Eyes and nose of a plush toy must stay on when pulled with 90 N, and this part holds each of them from behind the cloth. A plastic stem, 3.5 mm across, comes through cloth 0.7 mm thick. Its end is melted into a head 5.4 mm across, which leaves 3.5 mm between the head and the rim of the eye or nose. The eye's rim is a ring of 8.9 mm inside and 13.5 mm outside diameter; the nose's is 6.9 and 11.5 mm. One part must serve all three places on each toy, which makes 600,000 a year. The cloth should not creep out from under the rim.

The pull must spread over the cloth and still end at a small melted head, so the part is a disc with a hub. It is moulded in nylon, which is tough and stands the heat of staking better than the stem does.

The disc is 12.5 mm across and 1.2 mm thick. The hub brings the height to 3 mm, which leaves 0.5 mm for cloth of 0.7 mm: it is squeezed by 0.2 mm. Ten blunt barbs, 0.45 mm high, bite into it. They stand on a circle of 5.1 mm radius, because there they face solid rim on both the eye and the nose.

The bore is 3.6 mm, chamfered on the cloth side so that it finds the stem. The melted head overlaps the hub by 0.9 mm all round. At 90 N it presses with 90/12.7 = 7 MPa, which nylon carries easily.

The model, in build123d:

```python
"""Locking washer."""

import math
from build123d import *

def sin(degrees):
    return math.sin(math.radians(degrees))


def cos(degrees):
    return math.cos(math.radians(degrees))


def toward(start, length, degrees):
    return Vector(start) + Vector(cos(degrees), sin(degrees)) * length


WALL = 1.2
LEAD_IN = 0.3
STEM_D = 3.5
WASHER_D = 12.5
WASHER_H = 3
BARBS = 10
BARB_R = 5.1
BARB_H = 0.45
ORIGIN, ON_FLOOR = (0, 0), (Align.CENTER, Align.CENTER, Align.MIN)


def post(at, d, start, end, draft=0, mode=Mode.ADD):
    """A round boss, pin or hole along Z; it is d across at start, and narrows toward end by the draft."""
    across = {start: d, end: d - 2 * abs(end - start) * math.tan(math.radians(draft))}
    low, high = sorted(across)
    with Locations(Vector(at) + Vector(0, 0, low)):
        if draft:
            Cone(across[low] / 2, across[high] / 2, high - low, align=ON_FLOOR, mode=mode)
        else:
            Cylinder(d / 2, high - low, align=ON_FLOOR, mode=mode)


def bore(at, d, start, end, draft=0):
    post(at, d, start, end, draft, Mode.SUBTRACT)


def lead_in(at, d, mouth, way):
    """A chamfer at a hole's mouth; way is where the hole runs."""
    bore(at, d + 2 * LEAD_IN, mouth, mouth + way * (LEAD_IN + 0.05), 45)


with BuildPart() as washer:
    post(ORIGIN, WASHER_D, 0, WALL)
    post(ORIGIN, STEM_D + 2.4, WALL, WASHER_H)
    for k in range(BARBS):
        post(toward(ORIGIN, BARB_R, 360 * k / BARBS), 1.2, 0, -BARB_H, 35)
    bore(ORIGIN, STEM_D + 0.1, 0, WASHER_H)
    lead_in(ORIGIN, STEM_D + 0.1, 0, 1)

result = washer.part
```
